A cam turns on balls round a hollow post in a rope cleat. This piece closes the top of the post, keeps the balls and the cam on it, and seats the deck screw.

Datum: the post's upper end, on its axis.

- Post: 10.4 mm outside, with a 0.3 mm chamfer round its end and a 6.0 mm hole 7.3 mm deep.
- Balls: 2.5 mm, centred on a 13.1 mm circle, 1.55 mm below the datum. They lie on a ledge in the cam, so the cam can rise only until they meet this piece. They must not be pinched when the screw is tight.
- The cam's mouth is 15.9 mm across at the datum and turns round this piece without touching it.
- Screw: DIN 965 M4, head 7.5 x 2.2 mm, 90°, not proud; tightened to 0.5 N m.
- It stays on before the screw is fitted, and holds the cam down when the rope is jerked upward.
- Sun and salt water; two per cleat, 100,000 a year.

Two things size the head. It has to reach past the balls' centres and stay clear of the turning cam: 14.8 mm across does both, with 0.55 mm of gap all round. It seats on the post's end, so the screw clamps solid plastic and the balls keep 0.3 mm of play.

A hollow stem 7 mm long and 6.1 mm across is pressed into the 6.0 mm hole and holds the cap until the screw is in. I use UV-stabilised PA6 without glass, because it gives in the press fit. It is injection moulded, with a slight taper in the bore for the core pin.

The 8.4 mm countersink lets the screw head lie flush. The head is 3.8 mm high, which leaves 1.75 mm of plastic between the countersink and the post. At 0.5 N m the screw pulls about 0.5 / (0.2 x 0.004) = 625 N, or 13 MPa on the post's end. The top is slightly crowned, with a rounded rim.

CAD program (OpenSCAD, mm):

```openscad
// Cap.

$fn = 96;

screw_hole = 4.3;
countersink_d = 8.4;
draft = 1;
race_draft = 0.7;
cap_d = 14.8;
cap_t = 3.8;
cap_crown = 0.25;
cap_edge = 0.7;
seat_d = 6;
stem_l = 7;
interference = 0.1;
lead = 0.3;
eps = 0.01;

function lean(height, angle = draft) = height * tan(angle);

// Arc of radius r that rounds the convex corner p between a and b, counterclockwise.
function fillet(a, p, b, r, steps = 24) =
    let (
        u = (a - p) / norm(a - p),
        v = (b - p) / norm(b - p),
        half = acos(u * v) / 2,
        centre = p + (u + v) / norm(u + v) * r / sin(half),
        first = p + u * r / tan(half) - centre,
        start = atan2(first[1], first[0]),
        sweep = 180 - 2 * half
    )
    [for (i = [0 : steps])
        centre + r * [cos(start + sweep * i / steps), sin(start + sweep * i / steps)]];

// Profile of a hollow press-fit stem with a lead-in, standing on y = 0
// and reaching eps below it.
module spigot(length) {
    r = (seat_d + interference) / 2;
    polygon([
        [screw_hole / 2, 0],
        [screw_hole / 2, -eps],
        [r, -eps],
        [r, length - lead],
        [r - lead, length],
        [screw_hole / 2 + lean(length, race_draft), length],
    ]);
}

rim = [cap_d / 2 - lean(cap_t), cap_t - cap_crown];
crest = [countersink_d / 2, cap_t];

module section() {
    base = [cap_d / 2, 0];
    sink = [screw_hole / 2, cap_t - (countersink_d - screw_hole) / 2];
    polygon(concat(
        [[screw_hole / 2, 0], base],
        fillet(base, rim, crest, cap_edge),
        fillet(rim, crest, sink, cap_edge),
        [sink]
    ));
}

module cap() {
    rotate_extrude() {
        union() {
            section();
            mirror([0, 1]) spigot(stem_l);
        }
    }
}

cap();
```
